Half of the housing of a ladder's locking hinge, this piece meets its opposite at the mid-plane, encloses a turning disc 92 mm across and 17 mm thick, stops it just past straight and helps carry 540 Nm into a rail, outdoors, 120,000 a year. From the pivot, with x along the rail, its 57 x 22 mm hollow starts at x = 62 about y = -33, with 6 mm rivets at x = 72 and 110, 16 mm either side; the pivot's end here is 10 mm, and a 5 mm lever pin sits at (24, -49). At 37° below x slides a lock bar, 5 mm thick at radius 38 and 6 mm at 48, sloped on its upper flank, lifting 10 mm, and on the same line a fixed 3 x 2 mm tenon passes through at radius 73 to 76; the disc carries heads 0.6 mm proud at radius 21 to 29. The disc's stop face is the flat back wall of its own shank: with the hinge straight, it leaves the rim at 60° below x and falls at 30° toward -x, and it is to be met 1.2° past straight.

The lock bar sets the material. At about 42 mm radius, 540 Nm is 12.9 kN, shared by two halves over 10 mm of slot each. With 2 mm sheet that is 12,900 / 40 = 323 MPa, so I take S355, with little to spare.

The piece is blanked, drawn, pierced and trimmed, then zinc plated. Cutting the openings after drawing keeps them true. The slot has the bar's own taper, so the bar seats without play. It runs from radius 35 to 59, past both ends of the travel, with rounded corners.

The shank is a tray 56.7 mm deep that fills half the rail's hollow with 0.3 mm of play overall. Its front wall runs on round the throat, where the bending is greatest. The cover, 47.5 mm in radius, carries a ring bead 2.5 mm high, which stiffens it and gives the disc's heads room to pass. The back wall ends in a heel that stops the hinge just past straight.

The part in CadQuery (millimetres):

```python
"""Outer shell mate."""

from math import cos, hypot, radians, sin, sqrt, tan
import cadquery as cq

RAIL_D = 60
RAIL_T = 25.5
WALL, RAIL_SIDE = 1.5, 1.75  # the rail's wide walls are thicker, for the rivets to bear on
SHANK_HOLE = 6.1
RIVET_ROWS, RIVET_OFF = (72, 110), 16
FOUR = [(x, y) for x in RIVET_ROWS for y in (RIVET_OFF, -RIVET_OFF)]  # +Y is the pivot's side
SHEET = 2
OFFSET = 33  # pivot to the rail's centre line
PIVOT = 10
PIVOT_PLAY = 0.1
SHANK_PLAY, SHANK_END, LEAD_IN = 0.3, 124, 2.5  # the shank is trimmed within its rounded end, which leads it into the rail
HALF, SHANK_D = (RAIL_T - SHANK_PLAY) / 2 - RAIL_SIDE, RAIL_D - 2 * WALL - SHANK_PLAY  # half a shank's thickness, and its depth
FRONT, BACK = -OFFSET + SHANK_D / 2, -OFFSET - SHANK_D / 2
DRAW_R, DRAW_OVER, SEAM = 4.5, 8, 0.1  # corner radius, trimming stock, rim short of the middle plane until the rivets draw it shut
COVER_R, COVER_FORM_R, COVER_SLANT = 47.5, 53, -102
NECK_AT, NECK_R, THROAT_R = 0, 8, 9  # the front wall runs on round the throat, and the neck blends into the cover
RING_IN, RING_OUT, RING_H, RING_RUN = 15, 31, 2.5, 4.5
DISC_R = 46
DISC_SLANT = -60
OVERRUN = 1.2  # the heel stops the hinge this far past straight, so that the pawl can reach its notch
PAWL_WAY, NOTCH_R, STROKE = -37, 38, 10
PAWL_T = 6
PAWL_L = 10
WEDGE = 6
PAWL_BACK = NOTCH_R + PAWL_L
SLOT_END = PAWL_BACK + STROKE + 1
SEAT_AT = 73
SEAT_TENON = 3
PIN_AT = (24, -49)
PIN_D = 5
COVER_WALL, DISC_WALL = radians(COVER_SLANT), radians(DISC_SLANT + OVERRUN)  # the heel lies where these two walls cross
COVER_HEEL = ((COVER_FORM_R - SHEET) * sin(DISC_WALL) - DISC_R * sin(COVER_WALL)) / sin(DISC_WALL - COVER_WALL) + 0.05


def blend(radius, y, r):
    """Where a blend of radius r leaves the straight edge at y, and where it meets the disc."""
    x = sqrt((radius + r) ** 2 - (y + r) ** 2)
    scale = radius / (radius + r)
    return (x, y), (x * scale, (y + r) * scale)


def outer_form():
    """The solid form of the cover: disc and shank, under a turned crown line (r, z)."""
    touch = (COVER_FORM_R * cos(COVER_WALL), COVER_FORM_R * sin(COVER_WALL))
    knuckle = ((COVER_FORM_R**2 - BACK * touch[1]) / touch[0], BACK)
    far = SHANK_END + LEAD_IN
    throat_start, throat_end = blend(COVER_FORM_R, FRONT, THROAT_R)
    form = (
        cq.Workplane("XY", origin=(0, 0, -DRAW_OVER))
        .moveTo(far, FRONT)
        .lineTo(*throat_start)
        .tangentArcPoint(throat_end, relative=False)
        .threePointArc((-COVER_FORM_R, 0), touch)
        .lineTo(*knuckle)
        .lineTo(far, BACK)
        .close()
        .extrude(DRAW_OVER + 2 * HALF)
    )
    form = form.edges("|Z").edges(">X").fillet(DRAW_R + 2)
    form = form.edges("|Z").edges(cq.selectors.NearestToPointSelector((*knuckle, HALF - DRAW_OVER / 2))).fillet(15)

    top = HALF + RING_H
    ring = (
        cq.Sketch()
        .polygon([
            (0, -DRAW_OVER),
            (2 * SHANK_END, -DRAW_OVER),
            (2 * SHANK_END, HALF),
            (RING_OUT, HALF),
            (RING_OUT - RING_RUN, top),
            (RING_IN + RING_RUN, top),
            (RING_IN, HALF),
            (0, HALF),
            (0, -DRAW_OVER),
        ])
        .vertices(">Y")
        .fillet(8)
        .reset()
        .vertices(cq.selectors.BoxSelector((RING_IN - 1, HALF - 0.1, -1), (RING_OUT + 1, HALF + 0.1, 1)))
        .fillet(3)
        .reset()
    )
    crown = cq.Workplane("XZ").placeSketch(ring).revolve(360, (0, 0, 0), (0, 1, 0))
    return (
        form.intersect(crown)
        .edges()
        .filter(lambda e: e.BoundingBox().zmin > 0 and hypot(e.startPoint().x, e.startPoint().y) > RING_OUT + 5)
        .fillet(DRAW_R)
    )


def flank(radius):
    """The point at that radius on the seated pawl's sloping flank."""
    return radius, PAWL_T / 2 - (PAWL_BACK - radius) * tan(radians(WEDGE))


def pawl_openings():
    """The pawl's slot, with a round root that the wedge never reaches, and the hole for its seat's tenon."""
    slot = (
        cq.Workplane("XY")
        .polyline([
            (NOTCH_R - 3, -PAWL_T / 2),
            (SLOT_END, -PAWL_T / 2),
            (SLOT_END, flank(PAWL_BACK + 2)[1]),
            flank(PAWL_BACK + 2),
            flank(NOTCH_R - 3),
        ])
        .close()
        .extrude(2 * HALF)
    )
    slot = slot.edges("|Z").edges("<X").fillet(2.2)
    slot = slot.edges("|Z").edges(">X").fillet(1)
    seat = (
        cq.Workplane("XY")
        .center(SEAT_AT + SEAT_TENON / 2, 0)
        .rect(SEAT_TENON + 0.2, SHEET + 0.2)
        .extrude(2 * HALF)
    )
    return [tool.rotate((0, 0, 0), (0, 0, 1), PAWL_WAY) for tool in (slot, seat)]


def make_outer_shell(pivot):
    """Cover disc with a ring bead; the heel of its back wall stops the hinge just past straight."""
    neck_start, neck_end = blend(COVER_R, NECK_AT, NECK_R)
    outline = (
        cq.Workplane("XY", origin=(0, 0, SEAM))
        .moveTo(SHANK_END, NECK_AT)
        .lineTo(*neck_start)
        .tangentArcPoint(neck_end, relative=False)
        .threePointArc((-COVER_R, 0), (COVER_HEEL, -sqrt(COVER_R**2 - COVER_HEEL**2)))
        .lineTo(COVER_HEEL, BACK - 5)
        .lineTo(SHANK_END, BACK - 5)
        .close()
        .extrude(2 * HALF)
    )
    shell = outer_form().faces("<Z").shell(-SHEET).intersect(outline)

    shell = shell.cut(cq.Workplane("XY").circle((pivot + PIVOT_PLAY) / 2).extrude(2 * HALF))
    shell = shell.cut(
        cq.Workplane("XY")
        .pushPoints([(x, y - OFFSET) for x, y in FOUR])
        .circle(SHANK_HOLE / 2)
        .extrude(2 * HALF)
    )
    shell = shell.cut(cq.Workplane("XY").center(*PIN_AT).circle((PIN_D + 0.2) / 2).extrude(2 * HALF))
    for opening in pawl_openings():
        shell = shell.cut(opening)
    return shell


result = make_outer_shell(PIVOT).mirror("XY")
```
